A small electronics housing is worn on a hiker's back. Its base and cover meet on a flat joint that must keep out rain and dust to IP54.

Requirements, measured from the middle of the joint:
- The joint's outline is 122 x 44 mm with 8 mm corner radii. The cover's wall is 2.2 mm thick.
- Six round posts, 5.2 mm across, stand on the base at (±55.7, ±16.9) and (0, ±16.9). They pass through the joint and hold the two faces 1.0 mm apart.
- Six M2 screws, one in each post, pull the halves together. The plastic rim must not bow between them.
- Boards and wires fill the inside. Stay within 4 mm of the outline, except up to 9 mm from a post's centre.
- The housing is opened for service.
- 2,000 a year.

The faces stop 1.0 mm apart, so the seal must be thicker than that and soft enough for small screws. I take closed-cell foam 1.5 mm thick, squeezed by a third. At roughly 0.1 N per millimetre, some 320 mm of rim needs only about 32 N, or 5 N a screw.

It is one flat ring cut on a steel-rule die, so there is no joint to leak. The band is 3 mm wide, which covers the 2.2 mm wall with some room for misplacing. At the posts it widens into lobes with 5.2 mm holes. These fit the posts and hold the gasket in place while the cover goes on. The narrowest land is about 1.4 mm, outside the corner holes. The inner corners are rounded by 1 to 2 mm, so that the soft ring doesn't tear there when it is lifted off the die.

The part in FreeCAD (millimetres):

```python
"""Rear gasket."""

import FreeCAD as App
import Part
from FreeCAD import Vector
from math import sin, tan

REAR_W = 122
REAR_H = 44
REAR_R = 8
REAR_SCREWS = [(x, y) for x in (-55.7, 0, 55.7) for y in (-16.9, 16.9)]


def rounded(points):
    """The corners of a polygon of (x, y, radius), each as the start, middle and end of its arc."""
    corners = []
    for k, (x, y, radius) in enumerate(points):
        here = Vector(x, y, 0)
        back, on = ((Vector(*points[n % len(points)][:2], 0) - here).normalize() for n in (k - 1, k + 1))
        half = back.getAngle(on) / 2
        reach, depth = radius / tan(half), radius / sin(half) - radius
        corners.append([here + back * reach, here + (back + on).normalize() * depth, here + on * reach])
    return corners


def closed(runs):
    """The face inside a ring of three-point arcs."""
    edges = []
    for run, following in zip(runs, runs[1:] + runs[:1]):
        edges.append(Part.Arc(*run).toShape())
        if (following[0] - run[-1]).Length > 1e-6:
            edges.append(Part.LineSegment(run[-1], following[0]).toShape())
    return Part.Face(Part.Wire(edges))


def outline(points):
    return closed(rounded(points))


def oblong(x, y, w, h, r):
    return [(x + i * w / 2, y + j * h / 2, r) for i, j in ((-1, -1), (1, -1), (1, 1), (-1, 1))]


def gasket_opening():
    x, y, lobe_x, lobe_y = REAR_W / 2 - 3, REAR_H / 2 - 3, REAR_SCREWS[-1][0] - 4.4, REAR_SCREWS[-1][1] - 4.6
    quarter = [(x, lobe_y - 2.5, 1), (lobe_x, lobe_y - 2.5, 2), (lobe_x, y, 1), (4.6, y, 1), (4.6, lobe_y, 2)]
    return [(i * u, j * v, r) for i, j, way in ((1, 1, 1), (-1, 1, -1), (-1, -1, 1), (1, -1, -1)) for u, v, r in quarter[::way]]


GASKET_T, GASKET_HOLE_D = 1.5, 5.2                       # closed-cell foam, squeezed to 1 by about 0.1 N a millimetre of rim

gasket = outline(oblong(0, 0, REAR_W, REAR_H, REAR_R)).extrude(Vector(0, 0, GASKET_T))
gasket = gasket.cut(outline(gasket_opening()).extrude(Vector(0, 0, GASKET_T)))
for x, y in REAR_SCREWS:
    gasket = gasket.cut(Part.makeCylinder(GASKET_HOLE_D / 2, GASKET_T, Vector(x, y, 0)))

result = gasket
Part.show(result)
```
